When a drone's spray tank is lowered into its bay, a probe underneath opens the tank's outlet valve. The probe needs a support hung from the frame.

Datum: frame underside; x aft and y sideways from the aircraft's centre.

- Hang it on two M5 bolts at x = 80, y = ±144. They come down through 20 mm thick plastic guides under the frame, and its feet seat against the guides. The frame's sides end at y = ±150, and nothing may stand out beyond them.
- The probe's foot, 14 × 56 mm, sits at x = 40, y = 0, with its underside 163 mm below the frame. Two M4 screws hold it at y = ±22, from below.
- The tank's neck comes down between y = ±100 and ends 144 mm below the frame.
- The battery's front face is at x = 95.
- Opening the valve presses down with up to 30 N. The probe still works 3 mm high or low.
- Spray liquid drips on it.
- 400 a year.

The support has to pass both sides of the tank's neck and stay ahead of the battery. A U-shaped strap does this in one piece: 3 mm aluminium 5052-H32, laser cut and bent four times.

The strap is 20 mm wide and centred on the bolts at x = 80, so its rear edge at x = 90 clears the battery by 5 mm. The uprights leave 11.5 mm beside the neck. The feet end at y = ±150, flush with the frame.

The probe stands 40 mm ahead of the bolts, so the floor widens there to a plate 100 × 62 mm that reaches forward under it. The narrow strap beside the plate bends most: 15 N × 63 mm / 30 mm³ = 32 MPa. The floor sags about 1 mm, within the 3 mm that the probe allows.

The probe's screws have 5 mm holes for M4, which lets it be aligned with the tank before tightening.

The model, in FreeCAD:

```python
"""Valve cradle. Here x runs sideways, y up from the ground and z aft from the bolts; the frame's underside is at y = 422.5."""

import FreeCAD as App
import Part
from FreeCAD import Vector
import math

UP = Vector(0, 0, 1)
SIDES = (-1, 1)
CLEAR = {3: 3.4, 4: 4.5, 5: 5.5, 6: 6.6}
ARM_Z = 450
ROOT_HEIGHT = 50
DECK_T = 2.5
DECK_FLOOR = ARM_Z - ROOT_HEIGHT / 2
DECK_BOTTOM = DECK_FLOOR - DECK_T
BOLT_Y = 144
RAIL_BOLTS = (-10, 40, 80)
VALVE_X = 40
CRADLE_Z = 258
CRADLE_Y = 113
GUIDE_T = 20
BRACKET_T = 3
CRADLE_X, CRADLE_TOP, CRADLE_FOOT, VALVE_SCREW_Y = RAIL_BOLTS[-1], DECK_BOTTOM - GUIDE_T - BRACKET_T / 2, 6, 22  # its feet end flush with the rails
CRADLE_WIDTH = 20
TAB_LENGTH, TAB_HEIGHT, TAB_R, TAB_ACROSS = 100, 62, 10, -21


def rounded_outline(corners):
    """A closed wire through square corners (x, y, radius)."""
    points = [Vector(x, y, 0) for x, y, r in corners]
    edges = []
    last = None
    first = None
    for i, (x, y, r) in enumerate(corners):
        corner = points[i]
        back = (points[i - 1] - corner).normalize()
        ahead = (points[(i + 1) % len(points)] - corner).normalize()
        start, end = corner + back * r, corner + ahead * r
        if last is None:
            first = start
        else:
            edges.append(Part.LineSegment(last, start).toShape())
        if r:
            middle = corner + (back + ahead) * (r * (1 - math.sqrt(0.5)))
            edges.append(Part.Arc(start, middle, end).toShape())
        last = end
    edges.append(Part.LineSegment(last, first).toShape())
    return Part.Wire(edges)


def hole(x, y, z, d):
    return Part.makeCylinder(d / 2, 2 * BRACKET_T, Vector(x, y - BRACKET_T, z), Vector(0, 1, 0))


# folded strip, hung from both rails
h = BRACKET_T / 2
inner = 1.5 * BRACKET_T - h
outer = 1.5 * BRACKET_T + h
half = [
    (CRADLE_Y + h, CRADLE_Z - h, outer),
    (CRADLE_Y + h, CRADLE_TOP - h, inner),
    (BOLT_Y + CRADLE_FOOT, CRADLE_TOP - h, 0),
    (BOLT_Y + CRADLE_FOOT, CRADLE_TOP + h, 0),
    (CRADLE_Y - h, CRADLE_TOP + h, outer),
    (CRADLE_Y - h, CRADLE_Z + h, inner),
]
profile = Part.Face(rounded_outline(half + [(-x, y, r) for x, y, r in reversed(half)]))
profile.translate(UP * (-CRADLE_WIDTH / 2))
strip = profile.extrude(UP * CRADLE_WIDTH)

# valve tab, its upper edge flush with the strip
tab = Part.makeBox(TAB_LENGTH, BRACKET_T, TAB_HEIGHT,
                   Vector(-TAB_LENGTH / 2, CRADLE_Z - h, TAB_ACROSS - TAB_HEIGHT / 2))
lower_corners = [e for e in tab.Edges
                 if abs(e.Length - BRACKET_T) < 1e-6 and e.CenterOfMass.z < TAB_ACROSS]
tab = tab.makeFillet(TAB_R, lower_corners)

# valve screws and rail bolts
holes = [hole(s * VALVE_SCREW_Y, CRADLE_Z, VALVE_X - CRADLE_X, CLEAR[4] + 0.5) for s in SIDES]
holes += [hole(s * BOLT_Y, CRADLE_TOP, 0, CLEAR[5]) for s in SIDES]

result = strip.fuse(tab).removeSplitter().cut(holes)
Part.show(result)
```
